In two joints of a robot arm, a 400 W servo motor drives a greased reducer directly. This piece joins them, keeps them in line and keeps the grease out of the motor. Each workstation has four, so 160 a year.

Datum: the motor's face, z toward the reducer.

- Motor: 60 mm square, 50 mm pilot 2.5 mm high, four M4 screws on a 70 mm circle at 45° to its flanks, 14 mm shaft. A cable outlet 12 mm wide stands out 34.6 mm from the axis on one flank.
- Reducer: rear face at z = 8 with a 63.2 mm bore and four M4 threads on a 72 mm circle, whose angle can be chosen. Their screws come from the motor's side.
- Shaft seal: 14 x 24 x 5 mm. O-ring: 60.8 x 1.5 mm.
- The whole drive is pushed motor first through an 82 mm hole.
- Torque to hold: about 2 N·m. Speed: 5,000 rpm.

Alignment and sealing matter here, as 2 N·m is no load for eight M4 screws. A disc turned from 6061 bar gets its pilot, spigot and seal bore true to each other, and the holes follow on the mill.

It is 80 mm across, which leaves 1 mm all round in the 82 mm hole. The disc is 8 mm thick, so the motor's M4 screws find thread in the metal itself. A 63.16 mm spigot, 4 mm long, centres it in the reducer.

The O-ring groove in the spigot is 1.2 mm deep. With the 0.02 mm gap outside it, the 1.5 mm cord is squeezed by 0.28 mm, or 19%. The shaft seal sits in the spigot's end against a web with an 18 mm hole.

The reducer's screws start at 17°. There a 7 mm head clears the motor's flank by 0.9 mm and the cable outlet by 1 mm.

The model, in build123d:

```python
"""Large adapter."""

import math
from collections import namedtuple
from functools import cache
from build123d import *

Z = Vector(0, 0, 1)


def ring(pcd, count, start=0):
    """Spots on a bolt circle."""
    turns = [math.radians(start + 360 * k / count) for k in range(count)]
    return [(pcd / 2 * math.cos(a), pcd / 2 * math.sin(a)) for a in turns]


def on_z(z, spots=((0, 0),)):
    return [Vector(u, v, z) for u, v in spots]


CLEAR = {3: 3.4, 4: 4.5, 5: 5.5, 6: 6.6, 8: 9, 10: 11}
LEAD = 0.5
Motor = namedtuple("Motor", "watts frame corner flange stator brake length round cap outlet pilot pcd holes shaft flat reach end grams")
M400 = Motor(400, 60, 79, 6, 54, 86, 110, 56, 48, 34.6, 50, 70, 4, 14, 12.5, 30, (5, 12), 1700)
MOTOR_PILOT = 2.5
MOTOR_SCREW = 4
Reducer = namedtuple("Reducer", "size ratio flange thick body body_z out out_z rear rear_z cup hub pcd screw screws out_pcd out_screw out_screws bore shaft rated peak grams")
R25 = Reducer("25", 121, 107, 10, 86, 35, 58, 38, 82, 8, 63, 14, 96, 5, 8, 42, 8, 8, 14, 0, 87, 217, 1500)
Adapter = namedtuple("Adapter", "motor reducer d pcd start screw length seal seal_w")  # start: the first screw's angle, which takes them past the motor's outlet
LARGE_ADAPTER = Adapter(M400, R25, 80, 72, 17, 4, 14, 24, 5)
ADAPTER_T = 8
ADAPTER_SPIGOT = 4
GROOVE_DEPTH = 1.2


def facing(point, way, x_dir=None):
    """The place whose z axis points along way."""
    return Plane(Vector(point), x_dir=x_dir, z_dir=way).location


def spun(profile):
    """A solid of revolution about z through (r, z) corners."""
    return Solid.revolve(Face(Wire.make_polygon([(r, 0, z) for r, z in profile])), 360, Axis.Z)


def revolved(profile, points=((0, 0, 0),), way=Z, mode=Mode.ADD):
    with Locations(*[facing(p, way) for p in points]):
        add(spun(profile), mode=mode)


def bore(points, way, d, depth, above=0, lead=0):
    """Flat-bottomed bores in a face that looks along way, cleared to above over it."""
    mouth = [(d / 2, -lead), (d / 2 + lead, 0)] + [(d / 2 + lead, above)] * bool(above) if lead else [(d / 2, above)]
    revolved([(0, -depth), (d / 2, -depth), *mouth, (0, above)], points, way, Mode.SUBTRACT)


def motor_spots(m):
    return ring(m.pcd, m.holes, 45)


def adapter_spots(a):
    return ring(a.pcd, 4, a.start)


def adapter_profile(a):
    """z = 0 is the motor's face; the spigot carries an O-ring into the reducer."""
    r, pilot, spigot, top = a.d / 2, a.motor.pilot / 2, a.reducer.cup / 2 + 0.08, ADAPTER_T + ADAPTER_SPIGOT
    recess, hole = MOTOR_PILOT + 0.5, a.motor.shaft / 2 + 2
    back = [(hole, recess), (pilot, recess), (pilot, LEAD), (pilot + LEAD, 0), (r - LEAD, 0), (r, LEAD), (r, ADAPTER_T)]
    groove = [(spigot, ADAPTER_T + 0.8), (spigot - GROOVE_DEPTH, ADAPTER_T + 0.8), (spigot - GROOVE_DEPTH, ADAPTER_T + 2.8), (spigot, ADAPTER_T + 2.8)]
    seal = [(a.seal / 2 + LEAD, top), (a.seal / 2, top - LEAD), (a.seal / 2, top - a.seal_w), (hole, top - a.seal_w)]
    return back + [(spigot, ADAPTER_T), *groove, (spigot, top - 0.4), (spigot - 0.4, top), *seal]


def adapter(a):
    with BuildPart() as disc:
        revolved(adapter_profile(a))
        bore(on_z(ADAPTER_T, motor_spots(a.motor)), Z, MOTOR_SCREW, ADAPTER_T)
        bore(on_z(ADAPTER_T, adapter_spots(a)), Z, CLEAR[a.screw], ADAPTER_T)
    return disc.part


@cache
def make_large_adapter():
    return adapter(LARGE_ADAPTER)


result = make_large_adapter()
```
